The camera mount of a drone hangs from a hollow cross-beam with electronics inside, and this piece closes the beam's front. Seen from the front with the origin on the beam's middle at roll-axis height, it is screwed to end blocks 7 wide at x = ±97.5, which reach from z = −16 to 36 and have M3 threads at z = −11 and 23, and to spacers with M3 threads at x = ±42, z = −10 and 29. Jolts of 3 g load each end with some 13 N, 71 mm in front of the beam's middle. This piece and the beam's back, 22 mm apart, take the twist between them, which makes some 13 × 71 / 22 + 13 / 2 = 48 N at each end in the piece's own plane. Thin leads leave near x = 68, z = 18, boards round x = −68, −22 and 71 need air, and the swinging camera cradle leaves 3.5 mm in front of the spacers' ends, where its tube collars, 6 wide, pass the beam's lower edge at x = −69 and 51. One per aircraft, 100 a year.

All the load lies in the plane, so the stiffness comes from height and not thickness. A rectangle 202 by 52 covers both end blocks and closes the beam's front. At 2 mm of phenolic laminate, 48 N at an end bends it with less than 10 MPa, the strips beside the slots included, which is about a tenth of what the laminate bears, and it stays within the 3.5 mm in front. With button heads 1.65 high the screws reach 3.65 mm, but the nearest head stands 3 mm to the side of the cradle's collars. Laminate also insulates, with boards close behind it. It is routed from sheet.

Eight 3.4 mm holes take the M3 screws. Three groups of four slots, 30 long and 4 high at 8 mm pitch, stand at x = −68, 0 and 68. They give the boards air and let the leads out wherever they are needed, the upper right one among them. I prefer slots to one large window: the strips between them run along the beam and keep 36 of the 52 mm of height at any section, and fingers stay off the boards.

CAD program (OpenSCAD, mm):

```openscad
// Beam front, drawn flat as seen from the front: heights z run along the program's y, and the thickness rises from the back face toward the camera.

$fn = 96;

PLATE = 2;
CLEAR = 3.4;  // clearance hole for M3
BEAM_X = 101;
BEAM_LOW = -16;
BEAM_HIGH = 36;
BEAM_SPACERS = [for (x = [-42, 42], z = [-10, 29]) [x, z]];
BEAM_SLOTS = [-6, 2, 10, 18];
BEAM_SLOT = [30, 4];
BEAM_SLOT_X = 68;
BLOCK_W = 7;
BLOCK_Y_HOLES = [-11, 23];

BLOCK_X = BEAM_X - BLOCK_W / 2;
BEAM_SCREWS = concat(BEAM_SPACERS, [for (x = [-BLOCK_X, BLOCK_X], z = BLOCK_Y_HOLES) [x, z]]);

// Clearance holes.
module holes(points) {
    for (p = points)
        translate(p) circle(d = CLEAR);
}

// A slot with round ends, size = [overall length, width].
module slot(size) {
    hull()
        for (side = [-1, 1])
            translate([side * (size[0] - size[1]) / 2, 0]) circle(d = size[1]);
}

linear_extrude(PLATE)
    difference() {
        translate([-BEAM_X, BEAM_LOW]) square([2 * BEAM_X, BEAM_HIGH - BEAM_LOW]);
        holes(BEAM_SCREWS);
        for (x = [-BEAM_SLOT_X, 0, BEAM_SLOT_X], z = BEAM_SLOTS)
            translate([x, z]) slot(BEAM_SLOT);  // air for the boards, ways for the leads
    }
```
